- Left half of a glider's 1880 mm wing, at least 0.19 m². Datum: root leading edge on the underside, x aft, y outboard, z up.
- Sits on a flat saddle at z = 0, about 35 mm to each side, and out to y = 57 at the rear, from x = 178 to 214. Rubber bands hold it down; they cross it out to y = 55 and turn down behind x = 214. A pylon rises through the centre from x = 198 aft, 36.5 mm to each side; a 1.5 mm guard lines the gap.
- Guard pegs: 7 mm, at (20, 26) down to z = 15, and at (182, 26) down to z = 7.
- Spar tube 12 x 699 mm at x = 76, z = 11.5; rear tube 8 x 179 mm at x = 142, z = 4.2. A 3 x 3 x 370 mm carbon bar stiffens the upper skin. A foam cover, 30 x 4 mm, closes the spar's bed from y = 24 to 700.
- Aileron: 372 mm long, centred at y = 600, hinged in the upper skin at x = 172, z = 15.5, on four 2.5 mm hinge points with 17 mm arms, 55 and 165 mm to either side of its middle.
- Servo 22.8 x 12.2 x 28.5 mm, its shaft 54 mm ahead of the hinge. It plugs into a 10.6 x 4.4 x 17 mm socket beside it, whose lead runs to the root.
- Lift 49 N at y = 430. Foam walls at least 3 mm. 3,000 a year.

With 49 N acting 430 mm out, the root sees 21 N m. The tubes take that, and the panel only has to hold its shape and pass lift into them, so it is moulded EPO foam.

The section is a Clark Y, flat below to suit the saddle, 27 mm thick at the root and 26 mm at y = 860. Chords of 236 and 220 mm give about 0.21 m². The trailing edge is 3.2 mm, just above what the press can fill.

The beds of tubes, servo and lead open downwards, so one mould half forms them and everything in them goes in from below. The servo lies on its side, flush with the underside, with about 12 mm of foam above it. The carbon bar has a groove on top from y = 340 to 710, above the outer half of the spar.

The centre notch clears the pylon by 2 mm for the guard's lining. The hinge holes are drilled after moulding, since they slant into the skin. They dive at 46 degrees to the skin, and their pockets are turned to match. That leaves 3 mm of foam above the holes where they leave their pockets, and 4 mm below their ends. At 20 degrees there would be only 0.6 mm above them, where 3 mm is asked for.

The model, in build123d:

```python
"""Left wing. It is built as a right panel and mirrored at the end, so outboard is -Y in the result."""

import math
from functools import cache
from itertools import accumulate
from build123d import *

GLUE = 0.1  # room for glue round what is bedded in foam
EDGE = 3.2
CHORD, WING_HINGE, WING_KNEE, AILERON_T = 236, 172, 156, 15.5
WING_SLOPE = (AILERON_T - EDGE) / (CHORD - WING_HINGE)
WING_KNEE_T = EDGE + WING_SLOPE * (CHORD - WING_KNEE)
CAMBERED = [(1, 0.69), (0.88, 0.8), (0.76, 0.9), (0.61, 0.97), (0.45, 1), (0.3, 0.97), (0.15, 0.82), (0.076, 0.675), (0.038, 0.556), (0.012, 0.43), (0, 0.3), (0.012, 0.19), (0.038, 0.126), (0.076, 0.08), (0.15, 0.036), (0.3, 0)]  # Clark Y
WING_ROWS = [(y, nose, WING_KNEE, CHORD, 0, thick, WING_KNEE_T) for y, nose, thick in ((0, 0, 27), (60, 0, 27), (860, 16, 26))]
TIP_ROWS = [WING_ROWS[-1], (882, 17.5, WING_KNEE, CHORD, -0.5, 25.6, WING_KNEE_T), (899, 27, 159, CHORD, -5.5, 24, 17), (912, 47, 167, CHORD, -13, 21, 15), (924, 73, 176, CHORD, -20, 17, 12.5), (934, 103, 180, 224, -25.5, 13, 10), (940, 138, 180, 200, -27.5, 6.5, 5)]
TIP_SECTIONS = 40
NOTCH = (196, 38.5, 214, 62, 112)  # round the pylon and the bands: front, half width, step, its half width, where it runs out
AILERON_Y, AILERON_L = 600, 372
THIN_STRIP = ((77, 340, 26.7), (74, 710, 26.1), 3, 3)  # from, to, width, depth
SPAR_X = 76
SPAR_Z = 11.5
SPAR_D = 12
SPAR_L = 700
REAR_X = 142
REAR_Z = 4.2
REAR_D = 8
REAR_L = 180
COVER_W = 30
COVER_T = 4
LEAD_X, LEAD_W, LEAD_Z = 85.5, 6, 6.3
GUARD_PEGS, GUARD_PEG_Y, GUARD_PEG_D = [(20, 15), (182, 7)], 26, 7  # x and bottom; they key the two panels together
HALF_FOIL = [(1, 0.71), (0.9, 0.79), (0.78, 0.88), (0.63, 0.965), (0.47, 1), (0.31, 0.955), (0.16, 0.78), (0.08, 0.59), (0.025, 0.35)]
SYMMETRIC = [*HALF_FOIL, (0, 0), *[(s, -t) for s, t in HALF_FOIL[::-1]]]  # NACA 00 series
HINGE_GAP = 0.5
END_GAP = 1.5
HINGE_D = 2.5
HINGE_ARM = 17
HINGE_DIVE, HINGE_POCKET = 46, (5.5, 4, 2.2)  # angle of each arm to the skin, which leaves 3 mm of foam above its hole; room of the knuckle along, across and under the arm
HINGE_HOLE_D, HINGE_HOLE_L, DRILL_POINT = HINGE_D + 2 * GLUE, HINGE_ARM + 0.3, 118
AILERON_HINGES = (-165, -55, 55, 165)
HORN_R = 24.5
ARM_R = 15.2
LINK_L = 54
SERVO_DEEP = HORN_R - ARM_R
ROD_STEP = 7.2
ROD_Y = -3.6
SERVO_L = 22.8
SERVO_W = 12.2
SERVO_EARS = 32.3
SERVO_EAR_T = 2.5
SERVO_UP = 6.8
SERVO_DOWN = 15.9
SERVO_AXIS = 6.1
SERVO_ARM = 14.25
SERVO_LEAD = -11.9
SERVO_Y = ROD_Y - ROD_STEP / 2 - SERVO_ARM
LEAD_SOCKET = (10.6, 4.4, 17)
SOCKET_X = -42
SOCKET_Y = -54
RIGHT = (0, 1, 0)
AILERON_LINK = Location((WING_HINGE, AILERON_Y, AILERON_T))


def resample(rows, count):
    """Rows at even steps, on curves that pass through the given ones without overshoot."""
    steps = [math.hypot(b[0] - a[0], max(abs(v - u) for u, v in zip(a[1:5], b[1:5]))) for a, b in zip(rows, rows[1:])]
    rates = [[(v - u) / h for u, v in zip(a, b)] for a, b, h in zip(rows, rows[1:], steps)]
    slopes = [rates[0], *([2 * p * q / (p + q) if p * q > 0 else 0 for p, q in zip(a, b)] for a, b in zip(rates, rates[1:])), rates[-1]]
    out = []
    for i in range(count):
        s, k = i * sum(steps) / (count - 1), 0
        while k < len(steps) - 1 and s > steps[k]:
            s, k = s - steps[k], k + 1
        t, h = s / steps[k], steps[k]
        out.append([(1 + 2 * t) * (1 - t) ** 2 * a + t * (1 - t) ** 2 * h * p + t * t * (3 - 2 * t) * b + t * t * (t - 1) * h * q for a, b, p, q in zip(rows[k], rows[k + 1], slopes[k], slopes[k + 1])])
    return out


def foil_edges(row, shape, upright=False):
    """An aerofoil's nose curve, lower run, trailing edge and upper wedge; across Y, or across Z if upright."""
    station, nose, knee, tail, low, thick, at_knee = row
    place = lambda x, h: Vector(x, low + h, station) if upright else Vector(x, station, low + h)
    points = [place(nose + (knee - nose) * s, t * (thick * (1 - s**3) + at_knee / shape[0][1] * s**3)) for s, t in shape]
    under = -EDGE / 2 if shape is SYMMETRIC else 0
    top, bottom = place(tail, under + EDGE), place(tail, under)
    run = [0, *accumulate(math.hypot(b[0] - a[0], (b[1] - a[1]) / 8) for a, b in zip(shape, shape[1:]))]
    ways = [(points[0] - top).normalized() * (knee - nose), (bottom - points[-1]).normalized() * (knee - nose)]
    return [Edge.make_spline(points, ways, parameters=run, scale=False), Edge.make_line(points[-1], bottom), Edge.make_line(bottom, top), Edge.make_line(top, points[0])]


def foils(rows, shape, upright=False):
    return [Face(Wire(foil_edges(row, shape, upright))) for row in rows]


def wedge_top(x):
    return EDGE + WING_SLOPE * (CHORD - x)


def outline(points, corner=0):
    """A sketch through points, with round corners."""
    with BuildSketch() as sketch:
        turn = sum(a[0] * b[1] - b[0] * a[1] for a, b in zip(points, [*points[1:], points[0]]))
        Polygon(*(points if turn > 0 else points[::-1]), align=None)
        if corner:
            fillet(sketch.vertices(), corner)
    return sketch.sketch


def side_prism(sketch, y0, y1):
    """A side view, extruded from y0 to y1."""
    with BuildPart() as prism:
        extrude(Plane.XZ.offset(-y0) * sketch, y1 - y0, dir=RIGHT)
    return prism.part


def plan_prism(sketch, z0, z1):
    """A plan, extruded from z0 to z1."""
    with BuildPart() as prism:
        extrude(Plane.XY.offset(z0) * sketch, z1 - z0, dir=(0, 0, 1))
    return prism.part


def block(x0, x1, y0, y1, z0, z1):
    return Solid.make_box(x1 - x0, y1 - y0, z1 - z0, Plane((x0, y0, z0)))


def rod(start, end, d):
    way = Vector(end) - Vector(start)
    return Solid.make_cylinder(d / 2, way.length, Plane(start, z_dir=way))


def groove(points, width):
    """A sketch of a channel along points."""
    with BuildSketch() as sketch:
        for a, b in zip(points, points[1:]):
            with Locations(((a[0] + b[0]) / 2, (a[1] + b[1]) / 2)):
                SlotCenterToCenter(math.dist(a, b), width, math.degrees(math.atan2(b[1] - a[1], b[0] - a[0])))
    return sketch.sketch


def spar_channel(x, z, d, y0, y1):
    """A round-bottomed channel, open below, for a tube along Y."""
    with BuildSketch() as section:
        with Locations((x, z - 10)):
            SlotCenterToCenter(20, d + 2 * GLUE, 90)
    return side_prism(section.sketch, y0, y1)


def servo_pocket(link):
    """The bed of a servo that lies on its side, with its ears, the well of its arm, the notch of its lead and the bed of its plug."""
    mid = SERVO_AXIS - SERVO_L / 2
    with BuildPart() as pocket:
        with BuildSketch(Plane((-LINK_L, SERVO_Y, SERVO_W / 2 + GLUE - SERVO_DEEP))):
            with Locations((mid, (SERVO_UP - SERVO_DOWN) / 2)):
                Rectangle(SERVO_L + 2 * GLUE, SERVO_UP + SERVO_DOWN + 2 * GLUE)
            with Locations((mid, SERVO_EAR_T / 2)):
                Rectangle(SERVO_EARS + 2 * GLUE, SERVO_EAR_T + 2 * GLUE)
            with Locations((0, SERVO_UP + 6.5)):
                RectangleRounded(30, 13, 2)
            with Locations((SERVO_AXIS + 3, SERVO_LEAD)):
                RectangleRounded(12, 9, 2)
        extrude(amount=-24)
        with BuildSketch(Plane((SOCKET_X, SOCKET_Y + 5, LEAD_SOCKET[1] / 2 + GLUE - SERVO_DEEP))):
            RectangleRounded(LEAD_SOCKET[0] + 2 * GLUE, 38, 2)
        extrude(amount=-20)
    return link * pocket.part


def on_skin(slope):
    """The hinged skin, in the linkage's frame."""
    return Rot(0, math.degrees(math.atan(slope)), 0)


def hinge_arm_place(slope, y, way):
    """A hinge point's arm along X, in the linkage's frame: aft into the surface (way 1), or forward into its panel (-1)."""
    return on_skin(slope) * Pos(0, y) * Rot(0, 0, 90 - 90 * way) * Rot(0, HINGE_DIVE, 0)


def hinge_pockets(slope, places, way, link=Location()):
    """Moulded room for the knuckles, with a wall square to each arm for the drill."""
    length, width, under = HINGE_POCKET
    arm = hinge_arm_place(slope, 0, way)
    low, high = ((arm * Pos(length, 0, z)).position for z in (-under, 6))
    side = outline([(0, -under / math.cos(math.radians(HINGE_DIVE) + way * math.atan(slope))), (low.X, low.Z), (high.X, high.Z), (0, high.Z)])
    return [link * side_prism(side, y - width / 2, y + width / 2) for y in places]


def hinge_holes(slope, places, way, link=Location()):
    r = HINGE_HOLE_D / 2
    with BuildPart() as hole:
        with BuildSketch():
            Polygon((HINGE_POCKET[0] - 1, 0), (HINGE_HOLE_L + r / math.tan(math.radians(DRILL_POINT / 2)), 0), (HINGE_HOLE_L, r), (HINGE_POCKET[0] - 1, r), align=None)
        revolve(axis=Axis.X)
    return [link * hinge_arm_place(slope, y, way) * hole.part for y in places]


def pylon_plan(gap):
    """The pylon's footprint in the wing's centre notch."""
    with BuildSketch() as plan:
        with Locations((NOTCH[0] + gap + 40, 0)):
            RectangleRounded(80, 2 * (NOTCH[1] - gap), 16 - gap)
    return plan.sketch


def thin_strip_place(side=1):
    start, end = (Vector(x, side * y, z) for x, y, z in THIN_STRIP[:2])
    return Location(Plane(start, x_dir=(end - start).cross(Vector(0, 0, 1)), z_dir=end - start))


@cache
def wing_outside():
    """The right panel, with all that the mould's upper half forms."""
    start, end, width, depth = THIN_STRIP
    with BuildPart() as wing:
        loft(foils(WING_ROWS, CAMBERED), ruled=True)
        loft(foils(resample(TIP_ROWS, TIP_SECTIONS), CAMBERED))
        add(thin_strip_place() * block(-width / 2 - GLUE, width / 2 + GLUE, -3, depth, -GLUE, math.dist(start, end) + GLUE), mode=Mode.SUBTRACT)
        add([rod((x, GUARD_PEG_Y, low - 0.5), (x, GUARD_PEG_Y, 30), GUARD_PEG_D + 0.4) for x, low in GUARD_PEGS], mode=Mode.SUBTRACT)
        add(hinge_pockets(WING_SLOPE, AILERON_HINGES, -1, AILERON_LINK), mode=Mode.SUBTRACT)
    return wing.part


@cache
def wing_hollows():
    """All that the mould's lower half forms in the right panel."""
    _, _, step, half, out = NOTCH
    reach = AILERON_L / 2 + END_GAP
    lead = (WING_HINGE + SOCKET_X, AILERON_Y + SOCKET_Y - 10)
    with BuildPart() as hollows:
        add(block(WING_HINGE - HINGE_GAP, CHORD + 5, AILERON_Y - reach, AILERON_Y + reach, -10, 20))
        add(plan_prism(pylon_plan(0), -10, wedge_top(NOTCH[0]) + 0.3))
        add(plan_prism(outline([(step, 0), (step, half), (CHORD + 1, out), (CHORD + 5, out), (CHORD + 5, 0)]), -10, wedge_top(step) + 0.3))
        add(spar_channel(SPAR_X, SPAR_Z, SPAR_D, -5, SPAR_L + 1))
        add(spar_channel(REAR_X, REAR_Z, REAR_D, -5, REAR_L + GLUE))
        add(block(SPAR_X - COVER_W / 2 - GLUE, SPAR_X + COVER_W / 2 + GLUE, -5, SPAR_L + 1, -10, COVER_T + GLUE))
        add(block(SPAR_X, LEAD_X + LEAD_W / 2, -5, lead[1] - 20, -10, LEAD_Z + 3))
        add(plan_prism(groove([lead, (lead[0], lead[1] - 10), (LEAD_X, lead[1] - 24)], LEAD_W), -10, LEAD_Z + 3))
        add(servo_pocket(AILERON_LINK))
    return hollows.part


@cache
def wing_panel():
    with BuildPart() as wing:
        add(wing_outside())
        add(wing_hollows(), mode=Mode.SUBTRACT)
        add(hinge_holes(WING_SLOPE, AILERON_HINGES, -1, AILERON_LINK), mode=Mode.SUBTRACT)
    return wing.part


with BuildPart() as wing:
    add(wing_panel())
    mirror(about=Plane.XZ, mode=Mode.REPLACE)

result = wing.part
```
